This part joins a 14 mm square stepper motor to its host plate and carries 35 N of screw thrust, either way, from a bearing housing into that plate. Measured from the mounting face, the housing's 9.98 mm round body is bonded in and reaches 2.6 mm deep, the 14 mm square stator stack begins at 5 mm, and on an 11 mm square four M1.6 tie screws come from behind and end at 2.6 mm, while the host's M1.6 screws enter 2 mm on the same axes. An eight-sided coil former, 12.7 mm across flats, stands 2.4 mm high on the stack with a 5.3 mm wide tab toward each side, 13.5 mm across; the motor works in dry indoor equipment, must stay light, and 3,000 are needed a year.

The cap has to leave room for the former yet reach the stack at its corners, so it is a 2.4 mm plate with four posts, 5 mm long in all. That leaves 0.2 mm over the former. Opposite posts stand 13 mm apart, 0.15 mm clear of it each side, and 5.5 mm windows clear the tabs by 0.1 mm.

I mill it from 6061-T6 bar in two set-ups: light, and no die to pay for at 3,000 a year. Black paint follows, with the fits masked.

Each post is tapped M1.6 right through. The tie screw uses the rear 2.4 mm, 1.5 diameters, and the host has the front 2.6 mm. The thinnest wall, from thread to pocket, is 0.48 mm.

The 10 mm H7 hole keeps 1.9 mm of bond length between its chamfers: 35 / (π × 10 × 1.9) = 0.6 MPa.

CAD program (FreeCAD, mm):

```python
"""Front cap."""

import FreeCAD as App
import Part
from FreeCAD import Vector

FRAME = 14
CAP_CHAMFER = 0.8
EDGE_BREAK = 0.2
LEAD_IN = 0.3
BOLT_PITCH = 11  # NEMA 6 mounting holes; the tie screws take the other half of each thread
BOLTS = [(x * BOLT_PITCH / 2, y * BOLT_PITCH / 2) for x, y in ((1, 1), (-1, 1), (-1, -1), (1, -1))]
BOLT_D = 1.6
FRONT_L, FRONT_PLATE, FRONT_WINDOW = 5, 2.4, 5.5
POCKET = 13  # between opposite posts: room for the coil formers
PILOT_SEAT = 10


def circles_at(part, d, z):
    """The round edges of a diameter at a height."""
    return [e for e in part.Edges if isinstance(e.Curve, Part.Circle)
            and abs(2 * e.Curve.Radius - d) < 0.005 and abs(e.Curve.Center.z - z) < 0.005]


def cap_blank(length, plate, window):
    """A square plate with four corner posts."""
    h = FRAME / 2
    c = h - CAP_CHAMFER
    square = [(h, -c), (h, c), (c, h), (-c, h), (-h, c), (-h, -c), (-c, -h), (c, -h), (h, -c)]
    profile = Part.Face(Part.makePolygon([Vector(x, y, 0) for x, y in square]))
    cap = profile.extrude(Vector(0, 0, length))
    cap = cap.makeChamfer(EDGE_BREAK, [e for e in cap.Edges if e.CenterOfMass.z < 0.001])

    pocket = Part.makeBox(POCKET, POCKET, length, Vector(-POCKET / 2, -POCKET / 2, plate))
    pocket = pocket.rotated(Vector(0, 0, 0), Vector(0, 0, 1), 45)
    window_y = Part.makeBox(window, FRAME, length, Vector(-window / 2, -h, plate))
    window_x = Part.makeBox(FRAME, window, length, Vector(-h, -window / 2, plate))
    return cap.cut(pocket.multiFuse([window_y, window_x])).removeSplitter()


cap = cap_blank(FRONT_L, FRONT_PLATE, FRONT_WINDOW)
cap = cap.cut(Part.makeCylinder(PILOT_SEAT / 2, FRONT_PLATE))  # H7
cap = cap.makeChamfer(LEAD_IN, circles_at(cap, PILOT_SEAT, 0))
cap = cap.makeChamfer(EDGE_BREAK, circles_at(cap, PILOT_SEAT, FRONT_PLATE))
for x, y in BOLTS:
    cap = cap.cut(Part.makeCylinder(BOLT_D / 2, FRONT_L, Vector(x, y, 0)))

result = cap
Part.show(result)
```
